A vertical shaft must turn half a turn either way from its middle and then be stopped within 10° by something solid, so that its cables can't wind up if the software limit fails. The shaft's pulley carries a striker, a 7 mm round head 23.5 mm from the axis, pushed round with up to 2.4 N m; beside it stands a fixed post, its top level with the middle of the striker's 4 mm high head, with two shoulder screws (4 mm diameter, 3 mm long) at 55 and 44 mm from the axis, in line with the striker's half-turn position, and the shaft itself is 16 mm thick. One is needed for each of 300 machines a year.

A fixed peg would stop the striker before half a turn on both sides. So the stop itself swings: the striker pushes it aside and is held only when it can go no further.

The dog pivots on the outer screw in a 4.2 mm hole. A curved slot of the same width, 11 mm from the pivot, lets it swing 13° each way round the inner screw. The nose then stands about 7 mm off centre, and the striker ends 4° past the half turn. The tip reaches to 20 mm from the axis, so it catches the striker and clears the shaft.

2.4 N m is 102 N at the striker. At the root of the 4 mm wide nose that gives about 84 MPa, which mild steel carries; a crash at full speed has to be tested. The thickness is 2.5 mm, so the 3 mm shoulders leave it free to swing. It is a flat laser-cut piece, zinc-plated.

The model, in build123d:

```python
"""Stop dog. The origin is its pivot, 55 mm from the shaft's axis; the nose points along +X, towards the shaft."""

import math
from functools import cache
from build123d import *

CUT = Mode.SUBTRACT
DOG_L = 35
DOG_PIN = 11
DOG_SWING = 13
DOG_T = 2.5
SHOULDER_SCREW = (4, 3)


def outline(*corners):
    """A face through corners (x, y) or (x, y, radius)."""
    points, path = [Vector(c[0], c[1]) for c in corners], []
    for k, corner in enumerate(corners):
        p = points[k]
        a, b = (points[k - 1] - p).normalized(), (points[(k + 1) % len(points)] - p).normalized()
        half, r = math.acos(max(-1, a.dot(b))) / 2, sum(corner[2:])
        path.append([p + a * (r / math.tan(half)), p + (a + b).normalized() * (r / math.sin(half) - r), p + b * (r / math.tan(half))] if r else [p])
    edges = []
    for this, following in zip(path, path[1:] + path[:1]):
        if len(this) == 3:
            edges.append(Edge.make_three_point_arc(*this))
        if (following[0] - this[-1]).length > 1e-6:
            edges.append(Edge.make_line(this[-1], following[0]))
    face = Face(Wire(edges))
    return face if face.normal_at().Z > 0 else -face


def symmetric(*half):
    """An outline from its right half."""
    return outline(*half, *[(-c[0], *c[1:]) for c in reversed(half) if c[0]])


def pierce(points, d):
    """Round holes in a sketch."""
    with Locations(*points):
        Circle(d / 2, mode=CUT)


@cache
def make_stop_dog():
    eye = SHOULDER_SCREW[0] + 0.2
    with BuildPart() as part:
        with BuildSketch():
            add(Rot(0, 0, -90) * symmetric((8, -6, 6), (8, DOG_PIN + 5, 4), (2, DOG_L - 9, 2), (2, DOG_L, 1.5)))
            pierce([(0, 0)], eye)
            with BuildLine(mode=Mode.PRIVATE):
                swing = CenterArc((0, 0), DOG_PIN, -DOG_SWING, 2 * DOG_SWING)
            SlotArc(swing, eye, mode=CUT)
        extrude(amount=DOG_T)
    return part.part


result = make_stop_dog()
```
